This is the front of the chest of a full-size humanoid shown at fairs; it covers electrics, carries only itself, and three are needed a year. Heights are from the floor, widths from the middle, depths forward from an upright mounting plate, which takes M4 screws from behind at 105 mm each side, 1,600 high, and 130 each side, 1,505 high. The back shell meets it 3 mm in front of the plate, the belly shell (187 mm half width, 110 deep at 1,530) tucks up behind its lower edge, and an 80 mm wide neck, carried by a post of its own, meets its top at 1,769; electrics reach 92 mm forward below 1,600, the arms swing 219 mm from the middle, and an arm cable leaves each side up to 10 mm forward, 1,612 to 1,650 high.

At three a year a mould for such a large curved shell can't pay, so I print it in PA12 and paint it. The basic wall is 3 mm. In front it grows to about 6.5, and to about 5.3 on the slope of the collar bones, because a breast panel and two collar hollows are sunk 2.5 mm into it; about 4 mm stays under the panel and 2.8 under the hollows. The lower edge is as thick, to take its bevel.

Four 14 mm bosses reach back to the plate, each with a 5 mm hole, 10 deep, for a threaded insert. The screws come from behind, so the face stays clean. The lower edge is 1,558 high in the middle and drops to 1,462 at the sides, bevelled, and overlaps the belly shell so that no gap shows. At each side a collar 4 mm thick frames the arm opening and ends 205 mm from the middle, 14 mm short of the arm.

The model, in CadQuery:

```python
"""Chest front. x runs to the figure's left from the middle, y to its back and z up from the floor.
The front face of the mounting plate (the chassis plate) lies at y = 5, so a depth forward of it is 5 - y."""

import math
import cadquery as cq

Y, Z = cq.Vector(0, 1, 0), cq.Vector(0, 0, 1)
PROFILE = 40
POST_Y = 30
POST_FRONT = POST_Y - PROFILE / 2
CHASSIS_T = 5
CHEST_BOSSES = [(s * x, z) for s in (-1, 1) for x, z in ((105, 1600), (130, 1505))]
WALL = 3
SEAM = 0.1
TRUNK_SPLIT = 2
CHEST_LINE = [(54, 1558, 24), (116, 1462, 32)]
RIM, BEVEL = 3.5, (10, 4.5)  # how much thicker the wall is at a lower edge; the width and depth of that edge's bevel
CHEST = [(1440, 187, -111, 116, (2.4, 2.8), 22), (1530, 195, -113, 120, (2.4, 2.8), 22), (1590, 200, -106, 118, (2.4, 2.7), 22),
         (1630, 203, -95, 110, (2.4, 2.6), 21), (1662, 202, -82, 101, (2.3, 2.4), 20), (1685, 190, -71, 91, (2.1, 2.2), 18),
         (1706, 163, -60, 80, (2, 2), 15), (1723, 130, -51, 70, (2, 2), 12), (1735, 88, -45, 60, (2, 2), 9),
         (1743, 65, -44, 55, (2, 2), 7), (1756, 52, -40, 50, (2, 2), 6), (1769, 41, -36, 46, (2, 2), 5)]
BREAST, BREAST_LEAN, BREAST_DEEP = (0, -93.5, 1634), 20, 2.5  # the sunken panel on the breastbone
BREAST_PANEL = [(-56, -23, 7), (56, -23, 7), (64, 28, -42), (0, 16, 13), (-64, 28, -42)]
BREAST_BOSS = (1613, -100.5, 24)  # the low dome in that panel: its height, its crown and its radius
# The hollow over each collar bone
HOLLOW_AT, HOLLOW_OUT, HOLLOW_ALONG = (76, -54, 1702), (0.2, -0.8, 0.6), (0.85, 0.45, 0.3)
HOLLOW_RADII, HOLLOW_DEEP = (240, 56), 2.5
ARMHOLE, ARMHOLE_AT, ARMHOLE_R, COLLAR_X = (76, 89), (16, 1634.5), 24, 205


def belt(corners):
    """A wire that runs anticlockwise round circles (u, v, r), like a belt: r is negative in a hollow and 0 at a sharp corner."""
    spans = []
    for (u0, v0, r0), (u1, v1, r1) in zip(corners, corners[1:] + corners[:1]):
        heading = math.atan2(v1 - v0, u1 - u0) - math.asin((r1 - r0) / math.hypot(u1 - u0, v1 - v0))
        out = cq.Vector(math.sin(heading), -math.cos(heading), 0)
        spans.append((cq.Vector(u0, v0, 0) + out * r0, cq.Vector(u1, v1, 0) + out * r1))
    edges = []
    for (a, b), (c, _), corner in zip(spans, spans[1:] + spans[:1], corners[1:] + corners[:1]):
        edges.append(cq.Edge.makeLine(a, b))
        if corner[2]:
            edges.append(cq.Edge.makeTangentArc(b, b - a, c))
    return cq.Wire.assembleEdges(edges)


def section(z, x0, x1, y0, y1, n, mid):
    """The outline at height z: x0 to x1 wide at depth mid, y0 to y1 deep. n: 2 is an ellipse, 3 is full; (behind, in front)."""
    x, half, edges = (x0 + x1) / 2, (x1 - x0) / 2, []
    for deep, power in zip((y1 - mid, y0 - mid), n):
        turns = [k * math.pi / 200 for k in range(201)]
        fine = [cq.Vector(x + half * math.copysign(abs(math.cos(t)) ** (2 / power), math.cos(t)),
                          mid + deep * (abs(math.sin(t)) ** (2 / power) if 0 < t < turns[-1] else 0), z) for t in turns]
        run = [0]
        for a, b in zip(fine, fine[1:]):
            run.append(run[-1] + (b - a).Length)
        points = [fine[0]]
        for k in range(1, 12):
            s = run[-1] * k / 12
            i = max(j for j, length in enumerate(run) if length <= s)
            points.append(fine[i] + (fine[i + 1] - fine[i]) * ((s - run[i]) / (run[i + 1] - run[i])))
        points.append(fine[-1])
        ways = [cq.Vector(0, math.copysign(run[-1] / 12, way * deep), 0) for way in (1, -1)]
        edges.append(cq.Edge.makeSpline(points, tangents=ways, parameters=list(range(13)), scale=False))
    return cq.Wire.assembleEdges(edges)


def even(rows, count):
    """Rows at even steps, on curves that pass through the given ones and never overshoot them."""
    flat = [(*r[:5], *r[5], r[6]) for r in rows]
    steps = [math.hypot(b[0] - a[0], max(abs(v - u) for u, v in zip(a[1:5], b[1:5]))) for a, b in zip(flat, flat[1:])]
    rates = [[(v - u) / h for u, v in zip(a, b)] for a, b, h in zip(flat, flat[1:], steps)]
    slopes = [rates[0], *([2 * p * q / (p + q) if p * q > 0 else 0 for p, q in zip(a, b)] for a, b in zip(rates, rates[1:])), rates[-1]]
    out = []
    for i in range(count):
        s, k = i * sum(steps) / (count - 1), 0
        while k < len(steps) - 1 and s > steps[k]:
            s, k = s - steps[k], k + 1
        t, h = s / steps[k], steps[k]
        r = [(1 + 2 * t) * (1 - t) ** 2 * a + t * (1 - t) ** 2 * h * p + t * t * (3 - 2 * t) * b + t * t * (t - 1) * h * q
             for a, b, p, q in zip(flat[k], flat[k + 1], slopes[k], slopes[k + 1])]
        out.append((*r[:5], (r[5], r[6]), r[7]))
    return out


def upright(rows, wall=0, count=48):
    """A smooth solid up through rows (z, half, front, back, n, mid).
    With a wall it is the room inside, which runs past the open ends."""
    rows = [(z, -half, half, *rest) for z, half, *rest in rows]
    if wall:
        near = [(rows[max(k - 1, 0)], rows[min(k + 1, len(rows) - 1)]) for k in range(len(rows))]
        rows = [(r[0], *(r[i] + wall * math.hypot(1, (b[i] - a[i]) / (b[0] - a[0])) * (1 if i % 2 else -1) for i in range(1, 5)), *r[5:])
                for r, (a, b) in zip(rows, near)]
        rows[0] = (rows[0][0] - 1, *rows[0][1:])
        rows[-1] = (rows[-1][0] + 1, *rows[-1][1:])
    return cq.Workplane(obj=cq.Solid.makeLoft([section(*r) for r in even(rows, count)]))


def thickened(rows, below, front_below=0):
    """Rows for the room of a shell whose wall is thicker under a height, and in front under a second."""
    return [(z, half - RIM, front + RIM, back - RIM, *rest) if z < below else (z, half, front + RIM * (z < front_below), back, *rest)
            for z, half, front, back, *rest in rows]


def bevel(half):
    """A wedge that bevels the lower edge of a half of the trunk."""
    underside = [face for face in half.faces().vals() if face.geomType() in ("PLANE", "CYLINDER") and face.normalAt().z < -0.2]
    skin = half.faces("%BSPLINE").edges().vals()
    rim = cq.Wire.assembleEdges([edge for face in underside for edge in face.Edges() if any(edge.isSame(other) for other in skin)])
    (wide, deep), wedges = BEVEL, []
    for k in range(61):
        at, along = rim.positionAt(k / 60), rim.tangentAt(k / 60)
        at = at + along * (3 * ((k == 60) - (k == 0)))
        out = along.cross(Z).normalized()
        out = out * math.copysign(1, out.dot(at - Y * TRUNK_SPLIT))
        up = out.cross(along)
        up = up * math.copysign(1, up.z)
        wedges.append(cq.Wire.makePolygon([at + up * (wide * u) + out * (deep * v) for u, v in ((2, 1), (-0.3, -1.3), (-0.3, 1))], close=True))
    return cq.Workplane(obj=cq.Solid.makeLoft(wedges))


def trunk_zone(line, other_z):
    """The front half of the trunk between a line (x, z, r), mirrored about the middle, and the height other_z."""
    edge = [*((x, z) for x, z, _ in line), (260, line[-1][1]), (260, other_z)]
    start = TRUNK_SPLIT - SEAM
    zone = (
        cq.Workplane("XZ", origin=(0, start, 0))
        .polyline(edge + [(-x, z) for x, z in edge[::-1]])
        .close()
        .extrude(200 + start)
    )
    for x, _, r in line:
        zone = zone.edges("|Y").filter(lambda e: abs(abs(e.Center().x) - x) < 0.01).fillet(r)
    return zone


def armhole(grow, start, end):
    (w, h), (y, z) = ARMHOLE, ARMHOLE_AT
    return (
        cq.Workplane("YZ", origin=(start, y, z))
        .rect(w + 2 * grow, h + 2 * grow)
        .extrude(end - start)
        .edges("|X")
        .fillet(ARMHOLE_R + grow)
    )


def chest_relief(outside):
    """What is sunk into the chest's front: the panel, round its dome, and the two hollows."""
    lean = math.radians(BREAST_LEAN)
    plane = cq.Plane(origin=BREAST, xDir=(1, 0, 0), normal=(0, -math.cos(lean), math.sin(lean)))
    flanks = cq.Solid.makeLoft([belt([(u, v, r + grow) for u, v, r in BREAST_PANEL]).translate(cq.Vector(0, 0, lift))
                                for lift, grow in ((2, 8), (-8, -4))])
    z, crown, r = BREAST_BOSS
    dome = cq.Workplane(cq.Plane(origin=cq.Vector(0, crown, z) - plane.zDir * r, xDir=(0, 1, 0), normal=(0, 0, 1))).sphere(r)
    panel = cq.Workplane(obj=flanks.moved(cq.Location(plane))).cut(outside.translate((0, BREAST_DEEP, 0))).cut(dome)

    out, along, (long, wide) = cq.Vector(*HOLLOW_OUT).normalized(), cq.Vector(*HOLLOW_ALONG), HOLLOW_RADII
    centre = cq.Plane(origin=cq.Vector(*HOLLOW_AT) + out * (wide - HOLLOW_DEEP), xDir=along - out * out.dot(along), normal=out)
    hollow = (
        cq.Workplane(centre)
        .moveTo(long, 0)
        .ellipseArc(long, wide, 0, 180)
        .close()
        .revolve(360, (0, 0, 0), (1, 0, 0))
    )
    return [panel, hollow, hollow.mirror("YZ")]


outside, room = upright(CHEST), upright(thickened(CHEST, 1600, 1740), WALL)

# Bosses that reach in to the chassis plate, and their holes for inserts
face = POST_FRONT - CHASSIS_T
spots = cq.Workplane("XZ", origin=(0, face, 0)).pushPoints(CHEST_BOSSES)
bosses = spots.circle(14 / 2).extrude(face + 150)
holes = cq.Workplane("XZ", origin=(0, face, 0)).pushPoints(CHEST_BOSSES).circle(5 / 2).extrude(10)

zone = trunk_zone(CHEST_LINE, 1800)
chest = (
    outside.union(armhole(WALL + 1, -COLLAR_X, COLLAR_X))
    .intersect(zone.union(bosses))
    .cut(room.cut(bosses))
    .cut(bevel(outside.intersect(zone)))
    .cut(armhole(0, -260, -150))
    .cut(armhole(0, 150, 260))
    .cut(holes)
)
for sunk in chest_relief(outside):
    chest = chest.cut(sunk)

result = chest
```
